Datum: the hull's centreline and its deck seam amidships; y runs aft.

- Job: lower shell of one hull of an unmanned catamaran. It floats half the loaded boat, about 127 kg.
- Deck: its skirt laps 20 mm over the hull. Inside, the skirt is 182 mm from the centreline at the seam and leans in 4° going up. The deck runs from y -1233 to 1216. Forward of y -380 the seam rises 1 in 10.
- Thruster: bolts up from below on a pad 156 × 188 mm centred at y 1002, with six M6 screws at x ±67, y 0 and ±83 from the pad's centre. A controller 104 × 56 mm passes up through the shell.
- Propeller shaft: 174 mm below the seam. The duct, 160 mm across, runs from y 1101 to 1187 and must not draw air.
- Inside: battery packs 170 mm wide.
- Three drain sockets of 20.3 mm.
- Fresh and salt water, sun, beaching.
- 80 a year.

The shell needs a smooth underwater shape and sun resistance, and at 80 a year one forming tool pays. I vacuum form it keel up from ASA, with a 5 mm wall. The sides widen all the way from keel to seam, so the shell draws off its tool.

The keel lies 208 mm below the seam. From there the bottom rises aft at 15° to a flat counter 90 mm below the seam. The duct's top is at 94 mm, so the counter covers it with 4 mm to spare and keeps air from being drawn down.

In the counter, a 112 × 144 mm opening passes the controller and leaves a 22 mm rim for the pad's six screws. The router cuts the lip's outside to the same 4° as the deck's skirt, 0.2 mm clear of it, so the adhesive has an even thickness over the whole lap. Three 20.5 mm holes take the drains.

CAD program (build123d, mm):

```python
"""Hull."""

import functools
import math
from build123d import *

WALL, DRAFT, LIP_DRAFT = 5, 4, 3
BOW_Y, STERN_Y, SHOULDER_Y, HALF_BEAM, BOW_R = -1233, 1216, -440, 187, 39
SHEER_FROM, SHEER, SHEER_R, LAP, GLUE = -380, 0.1, 3000, 20, 0.2
KEEL_H, HULL_TOP, QUARTER_R, TRANSOM_Y = -208, 140, 16, STERN_Y - WALL + 0.5
HULL_LINES = [(10, -400, -580, 3, -760, KEEL_H, KEEL_H), (32, -400, -660, 13, -925, KEEL_H, KEEL_H), (172, -220, -640, 13, -1090, -112, -44),
              (181.2, -400, -826, 18.3, -1221.2, -12, 76), (189.2, -400, -830, 20.2, -1224.4, HULL_TOP, HULL_TOP)]
COUNTER_H, COUNTER_FROM, RUN_ANGLE = -90, 900, 15
KEEL_DRAIN_Y = 325
RUN_DRAIN_Y = 510
STERN_DRAIN = (115, 1160)
PAD = (156, 188)
PAD_Y = 1002
PAD_RIM = 22
Z = Vector(0, 0, 1)
SIDES = (1, -1)
DOWN = (Align.CENTER, Align.CENTER, Align.MAX)


def slope(angle):
    return math.tan(math.radians(angle))


def border(faces):
    """The edges round a patch of faces."""
    edges = [e for f in faces for e in f.edges()]
    return [e for e in edges if sum(e.is_same(other) for other in edges) == 1]


def at(point, z_dir=Z, x_dir=None):
    """The place at point whose z axis looks along z_dir."""
    return Plane(Vector(point), x_dir=x_dir, z_dir=z_dir).location


def bore(d, depth, places, above=1):
    """Holes in the piece that is being built, down each place's z axis."""
    with Locations([place * Pos(0, 0, above) for place in places]):
        Cylinder(d / 2, depth + above, align=DOWN, mode=Mode.SUBTRACT)


def deck_plan(inset, z):
    """The deck's outline: round stem, one arc to each shoulder, straight sides, square stern."""
    half, nose, stern = HALF_BEAM - inset, BOW_R - inset, STERN_Y - inset
    entry = 2 * math.atan2(HALF_BEAM - BOW_R, SHOULDER_Y - BOW_Y - BOW_R)
    x, y = nose * math.cos(entry), BOW_Y + BOW_R - nose * math.sin(entry)
    with BuildSketch(Plane.XY.offset(z)) as plan:
        with BuildLine():
            ThreePointArc((-x, y), (0, BOW_Y + inset), (x, y))
            TangentArc((x, y), (half, SHOULDER_Y), tangent=(math.sin(entry), math.cos(entry)))
            FilletPolyline((half, SHOULDER_Y), (half, stern), (-half, stern), (-half, SHOULDER_Y), radius=nose - 17)
            TangentArc((-half, SHOULDER_Y), (-x, y), tangent=(0, -1))
        make_face()
    return plan.sketch


def sheer(height, to):
    """The side view of all that lies between the sheer line, raised by height, and the level to."""
    with BuildSketch(Plane.YZ) as side:
        Polygon((BOW_Y - 60, height + (SHEER_FROM - BOW_Y + 60) * SHEER), (BOW_Y - 60, to), (STERN_Y + 10, to), (STERN_Y + 10, height), (SHEER_FROM, height), align=None)
        fillet(side.vertices().filter_by_position(Axis.X, -1000, 0), SHEER_R)
    return side.sketch


def hull_line(half, shoulder, bulge, nose, stem, z, stem_z):
    """Control points of one of the hull's lines: straight from aft to the shoulder, the bow's curve, and round the stem."""
    corner, cheek = Vector(half, bulge, z), Vector(nose, stem, stem_z)
    return [Vector(half, 1300, z), Vector(half, 650 + shoulder / 2, z), Vector(half, shoulder, z), corner, corner + (cheek - corner) * 0.96, cheek, Vector(0, stem, stem_z)]


def hull_net(wall):
    """The control net of the port side, frame by frame: round keel, bottom panel, round chine, side panel, round knuckle, lip."""
    panel = lambda low, high, start, end: [low, *(low + (high - low) * share for share in (start, (start + end) / 2, end))]
    net = [[flat, *panel(keel, chine, 0.25, 0.92), *panel(chine, knuckle, 0.12, 0.96), *panel(knuckle, top, 0.07, 1)] for flat, keel, chine, knuckle, top in zip(*(hull_line(*line) for line in HULL_LINES))]
    mitred = lambda row: [row[k // 2] if k % 2 == 0 else (row[k // 2] + row[k // 2 + 1]) / (1 + row[k // 2].normalized().dot(row[k // 2 + 1].normalized())) for k in range(2 * len(row) - 1)]
    inward = [mitred([(net[min(i + 1, 6)][j] - net[max(i - 1, 0)][j]).cross(net[i][min(j + 1, 12)] - net[i][max(j - 1, 0)]).normalized() for j in range(0, 13, 2)]) for i in range(0, 7, 2)]
    return [[p + n * wall for p, n in zip(frame, normals)] for frame, normals in zip(net, zip(*map(mitred, zip(*inward))))]


@functools.cache
def hull_body(wall=0):
    """The chined hull as a solid; with a wall, the room in it, which is also its forming tool."""
    net = [[*frame[:-1], Vector(frame[-1].X, frame[-1].Y, HULL_TOP + wall / 2)] for frame in hull_net(wall)]
    net += [[Vector(-p.X, p.Y, p.Z) for p in frame] for frame in net[-2::-1]]
    skin = [Face.make_bezier_surface([frame[j:j + 3] for frame in net[i:i + 3]]) for i in range(0, 12, 2) for j in range(0, 12, 2)]
    curve = lambda points: [Edge.make_bezier(*points[k:k + 3]) for k in range(0, len(points) - 1, 2)]
    across = [Edge.make_line(net[0][j], net[-1][j]) for j in (0, -1)]
    ends = [curve([frame[j] for frame in net]) + [across[j]] for j in (0, -1)] + [curve(net[0]) + curve(net[-1]) + across]
    run_from = COUNTER_FROM - (COUNTER_H + 260) / slope(RUN_ANGLE)
    with BuildPart() as body:
        add(Solid(Shell(skin + [Face(Wire(edges)) for edges in ends])))
        with BuildSketch(Plane.YZ) as run:
            Polygon((-1400, -260), (run_from, -260), (COUNTER_FROM, COUNTER_H), *[(TRANSOM_Y + z * slope(LIP_DRAFT), z) for z in (COUNTER_H, 164)], (-1400, 164), align=None)
            fillet(run.vertices().filter_by_position(Axis.Y, COUNTER_H - 1, 0), 26)
            if wall:
                offset(amount=-wall)
        extrude(amount=300, both=True, mode=Mode.INTERSECT)
        stern = [f for f in body.faces() if f.bounding_box().min.Y > run_from]
        fillet([e for e in border(stern) if e.center().Z < 100], QUARTER_R - wall)
    return body.part


PAD_HOLES = [(s * (PAD[0] - PAD_RIM) / 2, k * (PAD[1] - PAD_RIM) / 2) for s in SIDES for k in (-1, 0, 1)]
DRAIN_SEATS = [Pos(0, KEEL_DRAIN_Y, KEEL_H + WALL + 0.7), Pos(0, RUN_DRAIN_Y, COUNTER_H - (COUNTER_FROM - RUN_DRAIN_Y) * slope(RUN_ANGLE)) * Rot(180 + RUN_ANGLE, 0, 0),
               at((*STERN_DRAIN, COUNTER_H), -Z)]


def pad_opening(y=0, z=0):
    """The motor controller, which stands on the thruster's pad, passes here."""
    with BuildSketch(Plane.XY.offset(z)) as hole:
        with Locations((0, y)):
            RectangleRounded(*(size - 2 * PAD_RIM for size in PAD), 10)
    return hole.sketch


def hull_scarf(z):
    """The outline of the lip's bond face, which lies parallel to the inside of the deck's skirt"""
    return deck_plan(WALL + GLUE + z * slope(DRAFT), z)


with BuildPart() as hull:
    add(hull_body())
    extrude(sheer(LAP, 200), 300, both=True, mode=Mode.SUBTRACT)
    extrude(hull_scarf(KEEL_H - 10), HULL_TOP - KEEL_H, dir=(0, 0, 1), taper=DRAFT, mode=Mode.INTERSECT)
    add(hull_body(WALL), mode=Mode.SUBTRACT)
    extrude(pad_opening(PAD_Y, COUNTER_H - 1), WALL + 2, mode=Mode.SUBTRACT)
    bore(6.6, 6, [at((x, PAD_Y + y, COUNTER_H), -Z) for x, y in PAD_HOLES])
    bore(20.5, 7, DRAIN_SEATS)

result = hull.part
```
